Light body for a robot tool changer's gripper half. Datum: axis and joint plane, z towards the robot.

1. Offers an ISO 9409-1-50-4-M6 flange, at most 21 mm down.
2. Guides two latches along ±x: bodies 20 wide, wings 25 wide from z -6.38 to -2.5, bearing over at least 7.5 mm. Each pulls up with 1,000 N.
3. Holds two removable 8.03 mm pins at x ±22, feet at z -17.5. Each takes up to 1,490 N sideways at z 7.2.
4. Enters a cup 69 across and 5 deep, clear of blocks beyond radius 29 within ±35° of ±x; only the rims touch.
5. Holds air tubes, feet at z -0.5: 8.03 mm at (±6, -20.5) and 7.03 mm at (±11, 26.5). Each line leaves by a rear M5 port or the gripper face.
6. Sits on fork tines 4.8 thick, 57.5 apart, centred at z -11.
7. 1,000 a year.

The pins set the material. Each bears on 9.7 mm of its 11 mm deep seat with its load 14 mm above the mouth, which gives about 240 MPa at the edge. That is too much for common die-cast aluminium and comfortable for 7075-T6, milled from plate and anodised.

Each latch runs in a T-slot, 20.2 mm wide at the throat and 25.5 mm below. The roof is 2.5 mm thick and bends at up to about 93 MPa under 1,000 N. The slot is open at the rim for a T-cutter, and its inner end has 7 mm corners to suit.

The boss is 4.8 mm high, so it stays 0.2 mm off the cup's floor and the rims seat. Holes of 4.2 mm under the pin seats let a drift push the pins out. The fork slots are 5 mm high with floors 57 mm apart, flared at the front. Two 3 mm drillings run from the rear block to the front air tubes, between the T-slots and lower than their floors.

CAD program (build123d, mm):

```python
"""Tool housing."""

from math import cos, radians, sin, tan
from build123d import *

BODY_R, ROBOT_H, TOOL_H = 37.5, 21, 19
BLOCK_W, BLOCK_Y, BLOCK_BLEND = 56.5, 43.5, 5
EDGE = 0.3
MARK_R, MARK_Z, MARK_DEPTH = 2.3, 3.5, 0.25  # engraved triangles that line up the halves
G18 = 9.728  # ISO 228 G1/8
CORE = {3: 2.5, 4: 3.3, 5: 4.2, 6: 5, 8: 7.3, G18: 8.8}  # tap drills
BOLT_R = 25
REGISTER_D = 31.5
DOWEL_D = 6
DOWEL_DEPTH = 7
RECESS_DEPTH, TOOL_THREAD_L = 6, 12  # register and M6 threads of the tool face
THROUGH_HEAD_D, THROUGH_HEAD_Z = 8, -1.5  # for M4 screws from above
MODULE_X, MODULE_Y, NOTCH_W, NOTCH_Z = 22.5, 40, 7.5, 13
SHOULDER_HOLE_D = 4.1
SHOULDER_Z = 9
BOSS_R = 34.2
BOSS_H = 4.8
BOSS_LEAD = 0.8
SENSOR_W = 12
SENSOR_L = 26
SENSOR_R = 3.5
RELIEF_DEPTH = 1.5
REAM_STOCK, REAM_SHORT = 0.2, 0.5
PIN_X = 22
PIN_Z = -17.5
SHANK_D = 8
INSERT_ANGLE = 35
INSERT_R = 29
SEAT_CORNER = 3.5
BOSS_PLAY = 0.4
WING_TOP = -2.5
GUIDE_FLOOR = -6.5
GUIDE_W = 20.2
TSLOT_W = 25.5
SLIDER_BACK = 16
GUIDE_X, GUIDE_CORNER, TSLOT_END_D = 9, 3.5, 14
SPRING_Y = 7.05
SPRING_Z = -3.4
SPRING_HOLE_D = 4.2
SPRING_FROM = 2
FORK_X, FORK_Z, FORK_W = 28.5, -11, 5
FORK_EDGE, FORK_ANGLE, FLARE_Y, FLARE_ANGLE = 0.5, 37, -23.5, 25
GUARD_Y, GUARD_Z, GUARD_THREAD_L, GUARD_DRILL_L = -3, -16.3, 6, 8  # tapped M3 for an optional button guard
LOCK_X = 31
LOCK_Z = -4.5
LOCK_MOUTH_D, LOCK_MOUTH_Y, LOCK_MOUTH_L = 3.4, 24, 5
SMALL_THREAD_L = 6.5
SMALL_DRILL_L = 8
LONG_X = 6
LONG_D = 3
TOOL_LONG_Z = -9.5
OUTLET_X, OUTLET_Z = 16, -5  # the block's ports are 11 apart or more, for fittings
LARGE_Y = -20.5
LARGE_D = 7
SMALL_AT = (11, 26.5)
SMALL_D = 6
NIPPLE_Z = -0.5
NIPPLE_STEP = 0.5
LARGE_FACE_AT, SMALL_FACE_AT = (10.5, -25), (13.6, 26.5)  # ports of the tool face
FACE_THREAD_L, FACE_DRILL_L, SMALL_FACE_DRILL_L = 10.5, 14, 15.5
FACE_RING_LARGE, FACE_RING_SMALL, FACE_CORD, FACE_RING_DEPTH = 10, 6, 1, 0.75
RING_GRIP = 0.2  # a recess is so much smaller than its O-ring, which then stays in


def polar(r, angle):
    return r * cos(radians(angle)), r * sin(radians(angle))


def both(x, y):
    """A place and its mirror image across x = 0."""
    return [(x, y), (-x, y)]


SIDES = (0, 180)
BOLTS = [polar(BOLT_R, a) for a in range(45, 360, 90)]
DOWEL = [(0, -BOLT_R)]
PINS, MODULES = both(PIN_X, 0), both(MODULE_X, MODULE_Y)
SMALL, LARGE = both(*SMALL_AT), both(LONG_X, LARGE_Y)
SMALL_FACE, LARGE_FACE = both(*SMALL_FACE_AT), both(*LARGE_FACE_AT)
NIPPLE_SIZES = ((LARGE, LARGE_D), (SMALL, SMALL_D))
FACE_RECESSES = [(places, bore + 2 * FACE_CORD - RING_GRIP) for places, bore in ((LARGE_FACE, FACE_RING_LARGE), (SMALL_FACE, FACE_RING_SMALL))]
DOWN = (Align.CENTER, Align.CENTER, Align.MAX)
UP = (Align.CENTER, Align.CENTER, Align.MIN)


def above(z, places):
    return [Pos(x, y, z) for x, y in places]


def below(z, places):
    return [Pos(x, y, z) * Rot(180, 0, 0) for x, y in places]


def around(angles, r, z, y=0):
    return [Rot(0, 0, a) * Pos(r, y, z) * Rot(0, 90, 0) for a in angles]


def on_block(x, z):
    return [Pos(side * x, BLOCK_Y, z) * Rot(-90, 0, 0) for side in (1, -1)]


def lock_places(y):
    return [Rot(0, 0, a) * Pos(LOCK_X, y, LOCK_Z) * Rot(-90, 0, 0) for a in SIDES]


def spring_places(angles, r):
    return [at for a in angles for y in (SPRING_Y, -SPRING_Y) for at in around([a], r, SPRING_Z, y)]


def counterbore(d, depth):
    Cylinder(d / 2, depth, align=DOWN, mode=Mode.SUBTRACT)


def countersink(d):
    Cone(0, d / 2, d / 2, align=DOWN, mode=Mode.SUBTRACT)


def drill(d, depth):
    counterbore(d, depth)
    with Locations((0, 0, -depth)):
        Cone(0, d / 2, 0.3 * d, align=DOWN, mode=Mode.SUBTRACT)


def tap(size, length, depth):
    counterbore(size, length)
    drill(CORE[size], depth)


def dowel_hole():
    counterbore(DOWEL_D, DOWEL_DEPTH)
    drill(DOWEL_D - REAM_STOCK, DOWEL_DEPTH + REAM_SHORT)
    countersink(DOWEL_D + 2 * EDGE)


def mark():
    """The V-groove of a triangle that points along +x."""
    half = MARK_DEPTH + 0.05
    with BuildPart() as groove:
        with BuildSketch():
            RegularPolygon(MARK_R, 3)
            offset(amount=half)
        extrude(amount=-MARK_DEPTH, taper=45)
        with BuildSketch(Plane.XY.offset(-MARK_DEPTH)):
            RegularPolygon(MARK_R - 0.1, 3)
        extrude(amount=MARK_DEPTH, taper=45, mode=Mode.SUBTRACT)
    return groove.part


def body_outline():
    with BuildSketch() as outline:
        Circle(BODY_R)
        Rectangle(BLOCK_W, BLOCK_Y, align=(Align.CENTER, Align.MIN))
        fillet(outline.vertices().filter_by_position(Axis.Y, 1, BODY_R), BLOCK_BLEND)
    return outline.sketch


def segment(play, outer):
    """An insert's outline, or with play that of its seat."""
    with BuildSketch() as outline:
        Polygon((0, 0), polar(2 * outer, -INSERT_ANGLE), polar(2 * outer, INSERT_ANGLE), align=None)
        Circle(outer, mode=Mode.INTERSECT)
        Circle(INSERT_R, mode=Mode.SUBTRACT)
        fillet(outline.vertices().group_by(Axis.X)[0], SEAT_CORNER)
        if play:
            offset(amount=play)
    return outline.sketch


def notch_outlines():
    with BuildSketch() as outline:
        with Locations(both(MODULE_X, MODULE_Y + NOTCH_W / 2)):
            SlotCenterToCenter(NOTCH_W, NOTCH_W, rotation=90)
    return outline.sketch


def sensor_outline():
    with BuildSketch() as outline:
        RectangleRounded(SENSOR_W, SENSOR_L, SENSOR_R)
    return outline.sketch


def fork_slot():
    """The room of the right slot."""
    flare_x = FORK_X - (BODY_R + FLARE_Y) * tan(radians(FLARE_ANGLE))
    out = BODY_R + FORK_EDGE
    edge = [(BODY_R - FORK_EDGE, FORK_W / 2), (out, FORK_W / 2 + 2 * FORK_EDGE)]
    with BuildPart() as slot:
        with BuildSketch(Plane.XY.offset(FORK_Z)):
            Polygon((FORK_X, BODY_R), (FORK_X, FLARE_Y), (flare_x, -BODY_R), (out, -BODY_R), (out, BODY_R), align=None)
        extrude(amount=FORK_W / 2, both=True)
        with BuildSketch(Plane(Pos(0, 0, FORK_Z) * Rot(0, 0, -FORK_ANGLE) * Plane.XZ.location)):
            Polygon(*[(r, -z) for r, z in edge], *edge[::-1], align=None)
        revolve(revolution_arc=2 * FORK_ANGLE)
    return slot.part


def guide_outline(width, corner):
    with BuildSketch() as outline:
        with Locations((GUIDE_X, 0)):
            RectangleRounded(BODY_R + corner, width, corner, align=(Align.MIN, Align.CENTER))
    return outline.sketch


def module_mounts(way):
    """Notches and holes for the shoulder screws, open upward (1) or downward (-1)."""
    extrude(Pos(0, 0, way * NOTCH_Z) * notch_outlines(), ROBOT_H, dir=(0, 0, way), mode=Mode.SUBTRACT)
    with Locations((above if way > 0 else below)(way * NOTCH_Z, MODULES)):
        counterbore(SHOULDER_HOLE_D, NOTCH_Z - SHOULDER_Z)
        counterbore(3, NOTCH_Z)


with BuildPart() as housing:
    extrude(body_outline(), -TOOL_H)
    chamfer(housing.edges().filter_by(Plane.XY), EDGE)

    # Boss
    Cylinder(BOSS_R, BOSS_H, align=UP)
    chamfer(housing.edges().group_by(Axis.Z)[-1], BOSS_LEAD)
    extrude(Pos(0, 0, BOSS_H) * sensor_outline(), -RELIEF_DEPTH, mode=Mode.SUBTRACT)

    # Room for the inserts, T-slots for the sliders, and fork slots
    for side in SIDES:
        turn = Rot(0, 0, side)
        extrude(turn * segment(BOSS_PLAY, BODY_R), BOSS_H, dir=(0, 0, 1), mode=Mode.SUBTRACT)
        floor = turn * Pos(0, 0, GUIDE_FLOOR)
        extrude(floor * guide_outline(GUIDE_W, GUIDE_CORNER), BOSS_H - GUIDE_FLOOR, mode=Mode.SUBTRACT)
        extrude(floor * guide_outline(TSLOT_W, TSLOT_END_D / 2), WING_TOP - GUIDE_FLOOR, mode=Mode.SUBTRACT)
    slot = fork_slot()
    add([slot, slot.mirror(Plane.YZ)], mode=Mode.SUBTRACT)
    with Locations(around(SIDES, BODY_R, GUARD_Z, GUARD_Y)):
        tap(3, GUARD_THREAD_L, GUARD_DRILL_L)

    # Lock screws, spring seats and pin seats
    with Locations(lock_places(LOCK_MOUTH_Y)):
        drill(LOCK_MOUTH_D, LOCK_MOUTH_L)
        counterbore(3, LOCK_MOUTH_Y - GUIDE_W / 2)
    with Locations(spring_places(SIDES, SLIDER_BACK)):
        counterbore(SPRING_HOLE_D, SLIDER_BACK - SPRING_FROM)
    with Locations(above(GUIDE_FLOOR, PINS)):
        counterbore(SHANK_D, GUIDE_FLOOR - PIN_Z)
        countersink(SHANK_D + 2 * EDGE)
        counterbore(CORE[5], TOOL_H)  # for a drift

    # Tool flange
    with Locations(below(-TOOL_H, [(0, 0)])):
        counterbore(REGISTER_D, RECESS_DEPTH)
        Cone(REGISTER_D / 2, REGISTER_D / 2 + EDGE, EDGE, align=DOWN, mode=Mode.SUBTRACT)
    with Locations(below(-TOOL_H, BOLTS)):
        tap(6, TOOL_THREAD_L, TOOL_H)
    with Locations(above(BOSS_H, BOLTS)):
        counterbore(THROUGH_HEAD_D, BOSS_H - THROUGH_HEAD_Z)
    with Locations(below(-TOOL_H, DOWEL)):
        dowel_hole()
    module_mounts(-1)

    # Nipple seats and O-ring recesses
    for (places, d), end in zip(NIPPLE_SIZES, (TOOL_LONG_Z, OUTLET_Z)):
        with Locations(above(BOSS_H, places)):
            counterbore(d + 2 * NIPPLE_STEP, BOSS_H - NIPPLE_Z)
            drill(d - 2 * NIPPLE_STEP, BOSS_H - end)
    for places, d in FACE_RECESSES:
        with Locations(below(-TOOL_H, places)):
            counterbore(d, FACE_RING_DEPTH)

    # Air lines 1 and 2
    with Locations(below(-TOOL_H, SMALL_FACE)):
        tap(5, FACE_RING_DEPTH + SMALL_THREAD_L, SMALL_FACE_DRILL_L)
    with Locations(on_block(OUTLET_X, OUTLET_Z)):
        tap(5, SMALL_THREAD_L, BLOCK_Y - SMALL_AT[1])

    # Air lines 3 and 4
    with Locations(below(-TOOL_H, LARGE_FACE)):
        tap(G18, FACE_THREAD_L, FACE_DRILL_L)
    with Locations(on_block(LONG_X, TOOL_LONG_Z)):
        tap(5, SMALL_THREAD_L, SMALL_DRILL_L)
        drill(LONG_D, BLOCK_Y - LARGE_Y)

    with Locations(around([-90], BODY_R, -MARK_Z)):
        add(mark(), rotation=(0, 0, 180), mode=Mode.SUBTRACT)

result = housing.part
```
